Glue in a 30 ml aluminium cartridge must be melted at 150 °C and kept liquid down to the needle. Take the cartridge's shoulder as datum. The barrel above is 25.4 mm in diameter; below, its Luer collar is 10 mm across and reaches down 10.4 mm, and a brass needle with a 7 mm shank runs on to 25 mm, its tip at 32 mm. Insulating rings with 45.3 mm recesses hold this part at both ends, their floors 8 mm below and 81.5 mm above the datum; the lower one has a 26.5 mm hole. It carries a 6 x 30 mm heater of 50 W, a 5 x 20 mm probe and a 6 x 18 mm thermal fuse, whose leads leave upward 17.6 mm from the axis at 135, 105 and 78 degrees. Two M4 set screws steady it from opposite sides, one at 0 degrees, 1 mm above the datum, and one at 180 degrees, 21 mm above it. The cartridge is pressed down with up to 1.2 kN. 400 a year.

One small heater has to warm the whole length evenly, so the core is a thick aluminium sleeve, 45 mm outside and 89.5 mm long. At 10 W flowing 60 mm down its wall, the drop is only about 3 K. It weighs 0.27 kg, which 50 W can warm in reasonable time.

The 25.6 mm bore leaves 0.1 mm round the cartridge. Both are aluminium, so the fit stays the same when hot. The shoulder rests on an 8 mm floor, and a room 10.5 mm wide and 11 mm deep clears the Luer collar.

A bare needle would cool the glue, so the core runs on as a 16 mm nose round its shank, tapering to 11 mm for a view of the bead. Only the needle's cone stands out.

The core is turned and bored from bar. The three pockets are drilled from the top, with at least 1.7 mm of wall below the chamfered rims. Two shallow dimples receive the set screws and stop the core from turning.

CAD program (FreeCAD, mm):

```python
"""Heater core. z = 0 is the underside of the 45 mm sleeve, 8 mm below the cartridge's shoulder.

CORE_SCREWS, SNOUT_Z and CORE_Z count from a level 16 mm below the shoulder.
"""

import math
import FreeCAD as App
import Part
from FreeCAD import Vector

JACKET_L = 100
JACKET_FLOOR = 4
CORE_SCREWS = ((1, 17), (-1, 37))  # side and height of the set screws
RING_FLOOR = 4
RING_PROUD = 1.5
CORE_D, CORE_BORE, CORE_FLOOR, CORE_DIMPLE = 45, 25.6, 8, (4.2, 1)
SNOUT_D, SNOUT_Z, SNOUT_TAPER, SNOUT_BORE = (16, 11), -9, 6, 7.2
LUER_ROOM = (10.5, 11)  # diameter and depth in the core's floor, for the collar of the cartridge's Luer lock (ISO 80369-7)
CORE_Z = (JACKET_FLOOR + RING_FLOOR, JACKET_L + RING_PROUD - RING_FLOOR)
CORE_POCKET_R = 17.6
CORE_POCKETS = {"heater": (135, 6, 30), "probe": (105, 5, 20), "fuse": (78, 6, 18)}  # angle, diameter, length
PZ = Vector(0, 0, 1)


def drilled(shape, point, out, d, depth):
    return shape.cut(Part.makeCylinder(d / 2, depth, point, -out))


def turned(profile):
    """Revolves the outline (radius, z) about z."""
    points = [Vector(r, 0, z) for r, z in profile]
    section = Part.Face(Part.makePolygon(points + points[:1]))
    return section.revolve(Vector(0, 0, 0), PZ, 360)


def pocket_at(name, z):
    angle = math.radians(CORE_POCKETS[name][0])
    return Vector(CORE_POCKET_R * math.cos(angle), CORE_POCKET_R * math.sin(angle), z)


CORE_L, SNOUT_END, LUER_FLOOR = CORE_Z[1] - CORE_Z[0], SNOUT_Z - CORE_Z[0], CORE_FLOOR - LUER_ROOM[1]
CORE_OUTSIDE = [(SNOUT_D[1] / 2, SNOUT_END), (SNOUT_D[0] / 2, SNOUT_END + SNOUT_TAPER), (SNOUT_D[0] / 2, 0), (CORE_D / 2 - 0.5, 0), (CORE_D / 2, 0.5), (CORE_D / 2, CORE_L - 0.5), (CORE_D / 2 - 0.5, CORE_L)]
CORE_INSIDE = [(CORE_BORE / 2 + 0.5, CORE_L), (CORE_BORE / 2, CORE_L - 0.5), (CORE_BORE / 2, CORE_FLOOR), (LUER_ROOM[0] / 2, CORE_FLOOR), (LUER_ROOM[0] / 2, LUER_FLOOR),
               (SNOUT_BORE / 2, LUER_FLOOR - 0.6), (SNOUT_BORE / 2, SNOUT_END)]

core = turned(CORE_OUTSIDE + CORE_INSIDE)
for name, (_, d, length) in CORE_POCKETS.items():
    core = drilled(core, pocket_at(name, CORE_L), PZ, d + 0.1, length + 0.3)
for s, z in CORE_SCREWS:
    core = drilled(core, Vector(s * CORE_D / 2, 0, z - CORE_Z[0]), Vector(s, 0, 0), *CORE_DIMPLE)

result = core
Part.show(result)
```
